The soft TPU tail of a cat toy is pushed through a hole in the toy's shell from outside. Something has to lock it from inside, and that is this part.
- The tail has a round neck 4 mm across and 1.45 mm long, between the shell's flat inner face and a head 6 mm across.
- The shell's hole is 5.4 mm across, and its centre lies about 0.4 mm off the neck's. The flat face round it is at least 12 mm across.
- A pull of 50 N on the tail presses the head toward the hole.
- An assembler fits the part by hand, from the side, with the head already through. It must stay put without glue or screws.
- One per toy, 100,000 a year.

The head is already through when this part goes on, so a closed washer can't be used. A horseshoe can slide in from the side.

It's a flat plate, 1.4 mm thick to fill the 1.45 mm groove, injection moulded in ABS so that it stays stiff against the soft tail. The bore is 4 mm, to match the neck. The throat is only 3.3 mm wide, so the neck is squeezed by 0.7 mm on its way in and then can't slip out by itself. A flared mouth guides it.

The outside is 8.4 mm across, which reaches over the edge of the 5.4 mm hole everywhere but at the mouth, even with the 0.4 mm offset. Under the tail's head some 12 mm² bears, once the mouth is taken off, so 50 N gives about 4 MPa.

The model, in CadQuery:

```python
"""Tail keeper. A horseshoe that snaps into the groove of the tail's root"""

import cadquery as cq

TAIL_NECK_D = 4
KEEPER_D, KEEPER_THICK, KEEPER_MOUTH, KEEPER_THROAT = 8.4, 1.4, 2.5, 3.3

mouth, throat, flare = KEEPER_MOUTH, KEEPER_THROAT / 2, TAIL_NECK_D / 2 + 0.3

ring = cq.Workplane("XY").circle(KEEPER_D / 2).circle(TAIL_NECK_D / 2).extrude(-KEEPER_THICK)
front = (
    cq.Workplane("XY")
    .moveTo(mouth + KEEPER_D / 2, 0)
    .rect(KEEPER_D, 2 * KEEPER_D)
    .extrude(-KEEPER_THICK)
)
opening = (
    cq.Workplane("XY")
    .polyline([(0, throat), (0, -throat), (1.5, -throat), (mouth + 0.1, -flare), (mouth + 0.1, flare), (1.5, throat)])
    .close()
    .extrude(-KEEPER_THICK)
)

result = ring.cut(front).cut(opening)
```
